- Takes charging current from a dock into a floor cleaning robot that backs onto it.
- Sits on the robot's tail cover, 3 mm of ABS that leans 1.1 degrees from upright, 125 mm above the floor. Its twin is 80 mm away, centre to centre.
- The dock's sprung pins meet it head on; the robot may arrive 10 mm off sideways.
- 10 A for hours at a time. The cable inside ends in an eye.
- The pins rub it at every docking, several times a day.
- Splashes of water and mild cleaner.
- Quantity: 1,000 a year.

The pin may land 10 mm to either side, so the contact is a disc 28 mm across, flat over 26. The two discs still keep 52 mm of cover between them.

Disc and stud are turned in one piece from C360 brass, so no joint inside carries the current. Nickel plating keeps the face from tarnishing in the wet; how long it lasts under the pins is to be tested. The disc stands 2.5 mm proud of the cover, where the pins reach it first, and its edge is chamfered 1 mm so that a pin slides on.

An M6 stud, 20 long, passes through the cover to a plain nut, the cable's eye and a lock nut. Behind the disc the stud is relieved to 4.6 mm for 2 mm, so the thread is clean up to that point, inside the cover's thickness. That neck is the narrowest way for the current: 10 A through 16.6 mm² is 0.6 A/mm².

The stud's length makes room for a sound joint. With one nut the eye is squeezed against the ABS, which creeps, and the joint works loose and runs hot at 10 A. So the eye lies between two nuts, metal on metal: a plain nut of 5 mm on the cover, the eye of 1 mm and the lock nut of 8 mm take 14 mm. A 16 mm stud leaves only 13 mm behind the cover; this one leaves 17 mm.

The round disc gives no hold while the lock nut is run on, so the stud has a screwdriver slot 1 mm wide and 2 mm deep across its end. A blade 4 mm wide and 0.8 mm thick reaches it through the lock nut, and a spanner on the plain nut takes the final tightening.

The model, in OpenSCAD:

```openscad
// Charge contact. z = 0 is the cover's outer face, and z points out of the cover toward the dock.

$fn = 96;

contact_d = 28;
contact_h = 2.5;
contact_stud = 20;  // the stud takes a plain nut, the cable's eye and a lock nut
slot_w = 1;  // for a 4 mm screwdriver, which holds the stud while the lock nut is run on
slot_deep = 2;

module contact() {
    difference() {
        rotate_extrude()
            polygon([
                [0, contact_h],
                [contact_d / 2 - 1, contact_h],
                [contact_d / 2, contact_h - 1],
                [contact_d / 2, 0],
                [2.3, 0],
                [2.3, -2],
                [3, -2],
                [3, 0.7 - contact_stud],
                [2.3, -contact_stud],
                [0, -contact_stud]
            ]);
        translate([0, 0, -contact_stud])
            cube([contact_d, slot_w, 2 * slot_deep], center = true);
    }
}

contact();
```
